- Clamps the front end of a pressure sprayer to its spout. Users undo it by hand, with wet fingers, for cleaning.
- Datum: the spout's end face; "behind" is toward the bottle.
- Spout thread: right-hand trapezoid, 25 mm outside, 22.6 mm root, 2.5 mm pitch, 0.7 mm crest, 25° flanks. It starts 17.5 mm behind the face, runs 6.5 turns, and tapers by 1° a side toward the face.
- Clamped piece: a flange 22.5 mm across and 2.3 mm thick on the spout's face, then a stub 13.8 mm across that must pass through.
- Pressure pushes the flange forward with about 82 N at 3 bar.
- Cleaners, light oils and plant treatments drip on it.
- Our moulds have no unscrewing cores.
- 100,000 a year.

Stripping off the core decides this one. PP stretches enough if the thread is shallow and the nut is round with a thin, even wall. The ridge is 0.68 mm deep, so it stretches by about 6% as it jumps the core's thread.

With 0.3 mm of play on the diameter, the ridge overlaps the spout's thread by about 0.53 mm. The ridge has 4.1 turns, but its last 0.2 turn lies past the end of the spout's thread. Over the other 3.9 turns that is some 157 mm², so the 82 N bears on it at only 0.5 MPa. The bore follows the spout's 1° taper.

The nut is 17.5 mm long and reaches 13 mm behind the spout's face. Its 2.2 mm end wall bears on the flange, and a 14.2 mm hole clears the stub.

For wet fingers there are 16 ribs along the outside, which run with the mould's pull, and a 31.5 mm flange at the open end.

The model, in FreeCAD:

```python
"""Union nut. Its origin lies on its open end, 13 mm behind the spout's face, and Z points away from the bottle.

SPOUT_START, NUT_AT and NUT_END are measured forward from a point 67 mm behind the spout's face.
"""

import math
import FreeCAD as App
import Part
from FreeCAD import Vector

DRAFT = 1
SLOPE = math.tan(math.radians(DRAFT))
THREAD_FLANK, THREAD_PLAY = 25, 0.3
SPOUT_THREAD_D = 25
SPOUT_PITCH = 2.5
SPOUT_START = 49.5
SPOUT_CREST = 0.7
NUT_AT, NUT_END, NUT_D, NUT_EDGE, NUT_FLANGE_D, NUT_FLANGE_T = 54, 71.5, 28, 2.5, 31.5, 3
NUT_RIBS, NUT_RIB_D, NUT_RIB_W = 16, 29.2, 1.8
NUT_DEPTH, NUT_FIRST_TURN, NUT_TURNS, NUT_WALL, NUT_HOLE = 0.68, 2.6, 4.1, 2.2, 14.2

ORIGIN, X_AXIS, Z_AXIS = Vector(0, 0, 0), Vector(1, 0, 0), Vector(0, 0, 1)


def profile(*corners):
    """A face in the XZ plane; a third number rounds that corner."""
    points = [Vector(corner[0], 0, corner[1]) for corner in corners]
    bends = []
    for i, (x, z, *radius) in enumerate(corners):
        point = points[i]
        if not radius:
            bends.append([point])
            continue
        back = (points[i - 1] - point).normalize()
        ahead = (points[(i + 1) % len(points)] - point).normalize()
        half = back.getAngle(ahead) / 2
        reach = radius[0] / math.tan(half)
        middle = (back + ahead).normalize() * (radius[0] / math.sin(half) - radius[0])
        bends.append([point + back * reach, point + middle, point + ahead * reach])
    edges = []
    for bend, following in zip(bends, bends[1:] + bends[:1]):
        if len(bend) == 3:
            edges.append(Part.Arc(*bend).toShape())
        edges.append(Part.makeLine(bend[-1], following[0]))
    return Part.Face(Part.Wire(edges))


def slab(face, width, height, lean):
    """The face drawn out along Y: so wide at z = 0, with sides that lean outward above it."""
    foot = width / 2
    top = foot + height * math.tan(math.radians(lean))
    sides = Part.Face(Part.makePolygon([
        Vector(0, -foot, 0), Vector(0, foot, 0), Vector(0, top, height), Vector(0, -top, height), Vector(0, -foot, 0),
    ])).extrude(Vector(NUT_D, 0, 0))
    reach = width / 2 + 3
    return face.translated(Vector(0, -reach, 0)).extrude(Vector(0, 2 * reach, 0)).common(sides)


def helix(root_d, tip_d, pitch, turns, tip_w, flank=THREAD_FLANK, taper=DRAFT):
    """A right-hand trapezoid ridge about Z that starts on +X at z = 0, with its root sunk a little."""
    root = root_d / 2 + math.copysign(0.3, root_d - tip_d)
    half = tip_w / 2 + abs(tip_d / 2 - root) * math.tan(math.radians(flank))
    # makeHelix only widens upward, so the ridge is swept from its narrow end and then turned over
    rise = pitch * turns
    shrink = rise * math.tan(math.radians(taper))
    # The helix is measured along the slope of its cone
    slant = rise / math.cos(math.radians(taper))
    path = Part.Wire(Part.makeHelix(pitch, slant, root - shrink, taper))
    section = Part.makePolygon([
        Vector(root - shrink, 0, half),
        Vector(tip_d / 2 - shrink, 0, tip_w / 2),
        Vector(tip_d / 2 - 0.05 * taper - shrink, 0, -tip_w / 2),
        Vector(root - shrink, 0, -half),
        Vector(root - shrink, 0, half),
    ])
    return (
        path.makePipeShell([section], True, True)
        .rotated(ORIGIN, X_AXIS, 180)
        .rotated(ORIGIN, Z_AXIS, 360 * slant / pitch)
        .translated(Vector(0, 0, rise))
    )


def nut_bore(z):
    """The nut's bore at z from its open end: it follows the taper of the spout's thread."""
    return SPOUT_THREAD_D + THREAD_PLAY - 2 * (NUT_AT + z - SPOUT_START) * SLOPE


length = NUT_END - NUT_AT
roof, flank = length - NUT_WALL, (NUT_DEPTH - THREAD_PLAY / 2 + 0.05) * math.tan(math.radians(THREAD_FLANK))
ridge_z = SPOUT_START - NUT_AT + NUT_FIRST_TURN * SPOUT_PITCH - SPOUT_CREST - flank

nut = profile(
    (0, 0), (NUT_FLANGE_D / 2, 0), (NUT_FLANGE_D / 2 - 0.1, NUT_FLANGE_T, 0.8),
    (NUT_D / 2 + 0.15, NUT_FLANGE_T, 0.5), (NUT_D / 2 - 0.1, length, NUT_EDGE), (0, length),
).revolve(ORIGIN, Z_AXIS, 360)

rib = slab(
    profile((0, 1), (NUT_RIB_D / 2 + 0.1, 1), (NUT_RIB_D / 2 - 0.15, length - 1, 2), (0, length - 1)),
    NUT_RIB_W, length, -DRAFT,
)
for i in range(NUT_RIBS):
    nut = nut.fuse(rib.rotated(ORIGIN, Z_AXIS, i * 360 / NUT_RIBS))

bore = profile(
    (0, 0), (nut_bore(0) / 2, 0), (nut_bore(roof) / 2, roof, 0.8), (0, roof)
).revolve(ORIGIN, Z_AXIS, 360)
nut = nut.cut(bore).cut(Part.makeCylinder(NUT_HOLE / 2, length + 1)).removeSplitter()

# The ridge bears on the rear flank of the spout's thread
ridge = (
    helix(nut_bore(ridge_z), nut_bore(ridge_z) - 2 * NUT_DEPTH, SPOUT_PITCH, NUT_TURNS, SPOUT_CREST)
    .rotated(ORIGIN, Z_AXIS, 360 * NUT_FIRST_TURN)
    .translated(Vector(0, 0, ridge_z))
)

result = nut.fuse(ridge).removeSplitter()
Part.show(result)
```
